On a motorised leg trainer, each foot shell hangs from its pedal bearing by one flat member on the inner side of the foot. Origin is the pedal axis, with x toward the toe and y up. A bearing hub with a 50 mm spigot is welded in at the origin. The shell's tray, 260 mm long from x = -132 and 140 mm wide, is welded to the outer face with its underside at y = -90. A calf guide's stud with an 18 mm spigot stands at (-60, -5), and its 8 mm stop pin at (-60, -31). An instep holder is held by three M5 screws at (-34, 12), (-1, 36) and (-36, 30). The foot pushes down with up to 430 N, 65 mm outside the outer face. Ankles may brush against it. Needed: 4,000 a year, alike for both feet.

The foot's push is far to one side, so it bends the member rather than stretching it: 430 N × 67.5 mm = 29 N m. In 5 mm S355, a strip only as wide as the 52 mm hub would see 29,000 / 217 = 134 MPa. The real plate spreads the load wider. Five millimetres also give the holder's M5 screws enough thread.

The outline is a half round. It is broad at the bottom, where the tray is welded along it, and drawn in over the hub, the guide and the holder. Its corners are rounded because they pass the ankle. The laser leaves the edges between its rim and its two faces square, with no radius at all, and they could scrape the skin. So they are rounded to 1 mm all round the outline, before the plate is welded and coated. Both faces need it, as each is the outer one on one of the feet.

A laser cuts outline and holes in one go, and the flat blank serves either foot. A rounding cutter then follows the outline on both faces. Hub, stud and pin holes have 0.2 to 0.3 mm of play, so the pieces drop in for welding. The M5 threads are cut afterwards, and then the shell is powder coated.

The part in CadQuery (millimetres):

```python
"""Side plate."""

import math
import cadquery as cq

HOUSING_STEP = 2
WELD_PLAY = 0.3
SIDE_T = 5
SIDE_EDGE_R = 1  # ankles may brush against the rim
SOLE_Y = -90
SIDE_PLATE = [(-72, SOLE_Y + 5, 5), (121, SOLE_Y + 5, 5), (118, -66, 6), (-4, -72, 118), (-98, -16, 16)]
PEDAL_HUB_D = 52
GUIDE_AT = (-60, -5)
GUIDE_SPIGOT = 18
GUIDE_STOP_R = 26
GUIDE_STOP = (8, 12)
HOLDER_SCREWS = [(-34, 12), (-1, 36), (-36, 30)]


def polar(r, angle, centre=(0, 0)):
    return centre[0] + r * math.cos(math.radians(angle)), centre[1] + r * math.sin(math.radians(angle))


def outline(circles):
    """A closed run of tangents and arcs, anticlockwise round circles (x, y, r)."""
    pairs = list(zip(circles, circles[1:] + circles[:1]))
    normals = [math.degrees(math.atan2(b[1] - a[1], b[0] - a[0]) - math.acos((a[2] - b[2]) / math.dist(a[:2], b[:2]))) for a, b in pairs]
    path = cq.Workplane("XY")
    for k, a in enumerate(circles):
        before, after = normals[k - 1], normals[k]
        swing = (after - before) % 360
        start, middle, end = (polar(a[2], before + swing * f, a) for f in (0, 0.5, 1))
        path = path.lineTo(*start) if k else path.moveTo(*start)
        path = path.threePointArc(middle, end)
    return path.close()


GUIDE_STOP_AT = polar(GUIDE_STOP_R, 270, GUIDE_AT)

plate = outline(SIDE_PLATE).extrude(SIDE_T).faces("|Z").edges().fillet(SIDE_EDGE_R)

# the holes stay square
result = (
    plate.faces(">Z").workplane(origin=(0, 0, 0))
    .pushPoints([(0, 0)]).hole(PEDAL_HUB_D - HOUSING_STEP + WELD_PLAY)
    .pushPoints([GUIDE_AT]).hole(GUIDE_SPIGOT + 0.2)
    .pushPoints([GUIDE_STOP_AT]).hole(GUIDE_STOP[0] + 0.2)
    .pushPoints(HOLDER_SCREWS).hole(5)
)
```
